This part carries the axle of a drive wheel on an indoor robot and takes the wheel's load, up to 900 N upward and 150 N fore and aft, 54 mm out from the face of a 16 mm bracket. Measured outward from that face on the axle's line, two 20 x 47 x 14 bearings with a 12 mm sleeve between them occupy -3 to 37 mm, and a 25 x 40 x 7 shaft seal follows. The bracket has a 56 mm bore, which a gearbox enters by 3 mm from behind, and four M6 screws pass it on a 76 mm circle, at 45 degrees to the vertical. The wheel's web starts at 49 mm, inside a 114 mm wide dish. A plate under the bracket's outer side lies 35 mm below the axle; beyond 11 mm out a frame arm lies at the same height and rocks up by 3.3 mm beside the screws. 400 are needed a year.

The bearings need one true bore, so I turn the housing from 6061-T6 and cut spigot, bearing seat and seal seat in one chucking. The 47 mm H7 seat ends at a shoulder 37 mm out, and a circlip groove at the inner end holds the pack. Beyond the shoulder a 40 mm bore takes the seal. The body ends at 45 mm, 4 mm short of the wheel's web, and its 62 mm diameter leaves 7.5 mm of wall round the bearings.

A spigot 9 mm long centres it in the bracket and stays 4 mm from the gearbox. The 90 mm flange would cut into the plate 35 mm below, so it gets two flats, 68 mm apart. The screw heads are sunk 6 mm, flush with the 10 mm flange: standing proud, their lower edges 31.9 mm below the axle would touch the rocking arm. Flats and screw holes follow on the mill.

CAD program (build123d, mm):

```python
"""Hub housing."""

import math
from build123d import *

WHEEL_BEARING = (20, 47, 14)  # 6204-2RS
SLEEVE_L = 12
SEAL_D = 40
PILOT_D = 56
HUB_FLANGE_D, HUB_D, HUB_L, HUB_SPIGOT, HUB_PCD, FLANGE_T = 90, 62, 45, 9, 76, 10
HUB_FLATS, HUB_COUNTERBORE = 68, (11, 6)  # Y is up: the flats clear the plate below, and the sunk screw heads the rocking arm
HUB_BEARING_Z = -3
HUB_CLIP = (49.5, HUB_BEARING_Z - 1.95, HUB_BEARING_Z - 0.1)  # DIN 472 groove: diameter, from, to
CLEAR = {3: 3.4, 4: 4.5, 5: 5.5, 6: 6.6, 8: 9}
SIDES = (-1, 1)
CENTRE = (0, 0)
ON = (Align.CENTER, Align.CENTER, Align.MIN)


def turned(*corners):
    """Half section of a round piece. A corner is (diameter, z) or (diameter, z, chamfer)."""
    points = [Vector(c[0] / 2, c[1]) for c in corners]
    outline = []
    for k, (corner, p) in enumerate(zip(corners, points)):
        beside = (points[k - 1], points[(k + 1) % len(points)])
        outline += [p + (q - p).normalized() * corner[2] for q in beside] if len(corner) > 2 else [p]
    return Plane.XZ * Face(Wire.make_polygon(outline))


def spread(centres, holes, z=0):
    """The same holes about each centre."""
    return [(cx + x, cy + y, z) for cx, cy in centres for x, y in holes]


def grid(along, across):
    return [(sx * along / 2, sy * across / 2) for sx in SIDES for sy in SIDES]


def bolt_circle(d):
    return grid(d / math.sqrt(2), d / math.sqrt(2))


def bearing_housing(spigot_d, spigot, flange_d, body_d, length, pcd, bore):
    """A flanged housing whose flange seats on z = 0. 'bore' runs from the body's end back to the spigot's."""
    with BuildPart() as housing:
        outside = [(spigot_d - 0.03, -spigot, 0.5), (spigot_d - 0.03, 0), (flange_d, 0, 0.5), (flange_d, FLANGE_T, 0.5), (body_d, FLANGE_T), (body_d, length, 1)]
        revolve(turned(*outside, *bore), Axis.Z)
        with Locations(*bolt_circle(pcd)):
            Hole(CLEAR[6] / 2)
    return housing.part


def hub_blank():
    _, seat, wide = WHEEL_BEARING
    shoulder, (root, near, far) = HUB_BEARING_Z + 2 * wide + SLEEVE_L, HUB_CLIP
    groove = [(seat, far), (root, far), (root, near), (seat, near)]
    return bearing_housing(PILOT_D, HUB_SPIGOT, HUB_FLANGE_D, HUB_D, HUB_L, HUB_PCD, [(SEAL_D, HUB_L, 0.5), (SEAL_D, shoulder), (seat, shoulder), *groove, (seat, -HUB_SPIGOT, 0.5)])


with BuildPart() as housing:
    add(hub_blank())
    Box(2 * HUB_FLANGE_D, HUB_FLATS, 3 * HUB_L, mode=Mode.INTERSECT)
    with Locations(*spread([CENTRE], bolt_circle(HUB_PCD), FLANGE_T - HUB_COUNTERBORE[1])):
        Cylinder(HUB_COUNTERBORE[0] / 2, FLANGE_T, align=ON, mode=Mode.SUBTRACT)

result = housing.part
```
